This link passes a motor's torque from a crank at the hip down to the knee of a running robot. We need 200 a year.

Its two pins are 12 mm in diameter, parallel, and 400 mm apart. Each turns in a plain bush, 12 x 14 x 12, which the link carries. Crank and knee each receive it in a slot 13 wide, whose cheeks can lie beside it up to 74 mm from the pin. Between the slots, the leg leaves 12.5 mm to each side of the middle plane, and 10 mm ahead of the line between the pins when the link is furthest forward.

An ordinary landing loads it with about 7 kN. The worst case is 26.3 kN, push or pull, when the motor gives its peak with the knee at the end of its travel. It works inside a closed leg, in damp air.

Buckling decides this piece. At 26.3 kN over 400 mm, a 16 mm square bar of aluminium would give way at about 24 kN; in steel it holds 69 kN. So I mill it from 42CrMo4 flat bar, as sold at about 30 HRC, and blacken it.

The slots allow only 12 mm of thickness near the pins, while the middle wants more. The shank is therefore 16 thick and necked to 12 over 80 mm from each pin, which clears the cheeks' 74. The necks end in 3 mm radii. Seen from the side the shank widens from 14 mm at the ends to 16.8 in the middle, where it would bow, and stays inside the 10 mm limit.

The eyes are 24 across with 14 mm bores for the bushes. Their walls are the weakest section: 26.3 kN on 2 x 5 x 12 mm is 219 MPa in a pull. Both ends are alike, so it fits either way up.

CAD program (build123d, mm):

```python
"""Knee rod."""

from build123d import *

THIGH = 400
LEAD_IN = 0.4
KNEE_ROD_T = 12
KNEE_PIN = 12
KNEE_SHANK = (16, 80)
NECK_ROOT = 3
ACROSS = {"x": Plane.YZ, "y": Plane.XZ, "z": Plane.XY}
CUT = Mode.SUBTRACT


def outline(corners=(), circles=(), blend=0):
    """A polygon of (u, v) or (u, v, corner radius), merged with circles (u, v, diameter); blend rounds the corners that are left."""
    with BuildSketch() as sketch:
        if corners:
            Polygon(*[c[:2] for c in corners], align=None)
            for u, v, radius in (c for c in corners if len(c) == 3):
                fillet(sketch.vertices().sort_by_distance((u, v, 0))[0], radius)
        for u, v, d in circles:
            with Locations((u, v)):
                Circle(d / 2)
        if blend:
            ends = [(edge @ t, edge % t) for edge in sketch.edges() for t in (0, 1)]
            ways = {v: [way for point, way in ends if (point - Vector(v)).length < 1e-4] for v in sketch.vertices()}
            fillet([v for v, (a, b) in ways.items() if a.cross(b).length > 0.05], blend)
    return sketch.sketch


def block(u0, u1, v0, v1, radius=0):
    """A rectangle between limits, with rounded corners."""
    with BuildSketch() as sketch:
        with Locations(((u0 + u1) / 2, (v0 + v1) / 2)):
            RectangleRounded(abs(u1 - u0), abs(v1 - v0), radius) if radius else Rectangle(abs(u1 - u0), abs(v1 - v0))
    return sketch.sketch


def slab(across, start, end, sketch, mode=Mode.ADD):
    """Extrudes a sketch from one coordinate to another, along a named axis or a plane's normal."""
    plane = ACROSS[across] if isinstance(across, str) else across
    way = Vector(0, 1, 0) if plane is ACROSS["y"] else plane.z_dir
    extrude(sketch.moved(Pos(way * start) * plane.location), amount=end - start, dir=way, mode=mode)


def turn(profile, plane=Plane.XY, mode=Mode.ADD):
    """Revolves a closed profile of (diameter, height) or (diameter, height, chamfer) about a plane's normal."""
    corners, points = [Vector(p[0] / 2, p[1]) for p in profile], []
    for k, corner in enumerate(corners):
        beside = (corners[k - 1], corners[(k + 1) % len(corners)])
        points += [corner + (p - corner).normalized() * profile[k][2] for p in beside] if len(profile[k]) == 3 else [corner]
    half = outline([(p.X, p.Y) for p in points]).moved(plane.location * Plane.XZ.location)
    revolve(half, Axis(plane.origin, plane.z_dir), mode=mode)


def fitted_bore(plane, depth, d, through=False):
    """A bore down from a plane, with a lead-in at each mouth."""
    mouth = d + 2 * LEAD_IN
    far = [(d, LEAD_IN - depth), (mouth, -depth)] if through else [(d, -depth)]
    turn([(0, 0), (mouth, 0), (d, -LEAD_IN), *far, (0, -depth)], plane, CUT)


def sideways(point, y, way=1):
    """The plane at (x, z) and y whose normal points to the left, or with way -1 to the right."""
    return Plane((point[0], y, point[1]), (1, 0, 0), (0, way, 0))


def make_rod(length, pin, thickness, width, shank_t, neck):
    """A push rod from the origin down Z, widest in the middle, with a bushed eye at each end; its shank is necked down to enter the slots"""
    eyes, half = [(0, 0), (0, -length)], shank_t / 2
    with BuildPart() as rod:
        edge = [(width / 2, 0), (0.6 * width, -length / 2), (width / 2, -length)]
        shank = [(-x, z) for x, z in edge] + edge[::-1]
        slab("y", -half, half, outline(shank, [(*eye, 2 * pin) for eye in eyes], blend=20))
        for _, z in eyes:
            for way in (1, -1):
                slab("x", -width, width, block(way * thickness / 2, way * shank_t, z - neck, z + neck, NECK_ROOT), CUT)
        for eye in eyes:
            fitted_bore(sideways(eye, thickness / 2), thickness, pin + 2)
    return rod.part


result = make_rod(THIGH, KNEE_PIN, KNEE_ROD_T, 14, *KNEE_SHANK)
```
